- Upright axle for a reel of stretch film, 20 kg and 500 mm wide. The reel is lifted on and off from above by one person.
- Datum: top of a 6 mm steel foot plate, with a 13.5 mm hole on the axis.
- Stacked from the datum: friction washer to z = 3; lower core plug, bore 20.2, to z = 73; shim, spring and shim to z = 100. The spring must be held there, pressing down with 40 N.
- Upper core plug, bore 20.2: z = 290 to 340, free to turn, kept in place both ways.
- The reel's core stands from z = 18 to 532, its weight centred at z = 275.
- Load: film pull 16 N. If the mast is laid down with the reel left on, 196 N acts sideways.
- 200 a year.

In use the film hardly loads the spindle. The case to design for is a mast folded with a full reel on it: 196 N x 275 mm = 54 N m at the foot.

Plain 20 mm C45 bar fits the plugs' bores. At the foot an M12 thread, 24 deep, takes a bolt from below, and the hollow section there sees about 79 MPa. The spindle seats on a ring from 13.5 to 19 mm across, with an area of 140 mm² and a section modulus of 502 mm³. To keep the joint from rocking, no side of that ring may lift, so the bolt must clamp with 54 N m / 502 mm³ x 140 mm² = 15 kN, which an M12 gives easily.

Three circlip grooves place everything else: one holds the spring at z = 100, and two trap the upper plug with a little play. No shoulders are needed, so the bar keeps its drawn surface.

The spindle ends at z = 347, well inside the core, so a reel comes free without being lifted its whole height. The bar is grooved, tapped and zinc plated.

The part in FreeCAD (millimetres):

```python
"""Reel spindle."""

import FreeCAD as App
import Part
from FreeCAD import Vector

Z = Vector(0, 0, 1)
PITCH = {3: 0.5, 4: 0.7, 5: 0.8, 6: 1, 8: 1.25, 10: 1.5, 12: 1.75, 16: 2}
CIRCLIP = {16: (15.2, 1, 2.2, 3.7), 17: (16.2, 1, 2.3, 3.8), 20: (19, 1.2, 2.6, 4)}  # DIN 471: groove, thickness, width, lugs
LEAD_IN = 0.5
PLUG_L = 70
TOP_PLUG_Z = 290
TOP_PLUG_L = 50
DRAG_WASHER, DRAG_SHIM = (44, 76, 3), (20, 28, 1)  # the reel drags with 12 to 16 N of film pull, and so keeps the film tight on the braked roller
DRAG_SPRING = dict(wire=2, outer=26, active_coils=4, free_length=39, fitted_length=25, ends="closed")
DRAG_SPRING_Z = DRAG_WASHER[2] + PLUG_L + DRAG_SHIM[2]
DRAG_SPRING_TOP = DRAG_SPRING_Z + DRAG_SPRING["fitted_length"]


def groove(d, z):
    """A circlip's groove whose lower flank lies at z."""
    width = CIRCLIP[d][1] + 0.1
    ring = Part.makeCylinder(d / 2 + 1, width, Vector(0, 0, z))
    return ring.cut(Part.makeCylinder(CIRCLIP[d][0] / 2, width, Vector(0, 0, z)))


def drilled(d, depth, way, start):
    """A blind hole that ends in the drill's point."""
    hole = Part.makeCylinder(d / 2, depth, start, way)
    return hole.fuse(Part.makeCone(d / 2, 0, 0.3 * d, start + way * depth, way))


def tapped(d, depth, way, start):
    """A blind thread, and the tap drill's hole beyond it."""
    thread = Part.makeCylinder(d / 2, depth, start, way)
    return thread.fuse(drilled(round(d - PITCH[d], 1), depth + 3 * PITCH[d], way, start))


# Ends get a lead-in, circlip grooves stay sharp.
spindle = Part.makeCylinder(20 / 2, TOP_PLUG_Z + TOP_PLUG_L + 7)
spindle = spindle.makeChamfer(LEAD_IN, [e for e in spindle.Edges if isinstance(e.Curve, Part.Circle)])

for z in (DRAG_SPRING_TOP + DRAG_SHIM[2] - 0.05, TOP_PLUG_Z - 1.6, TOP_PLUG_Z + TOP_PLUG_L + 0.5):
    spindle = spindle.cut(groove(20, z))

spindle = spindle.cut(tapped(12, 24, Z, Vector(0, 0, 0)))

result = spindle.removeSplitter()
Part.show(result)
```
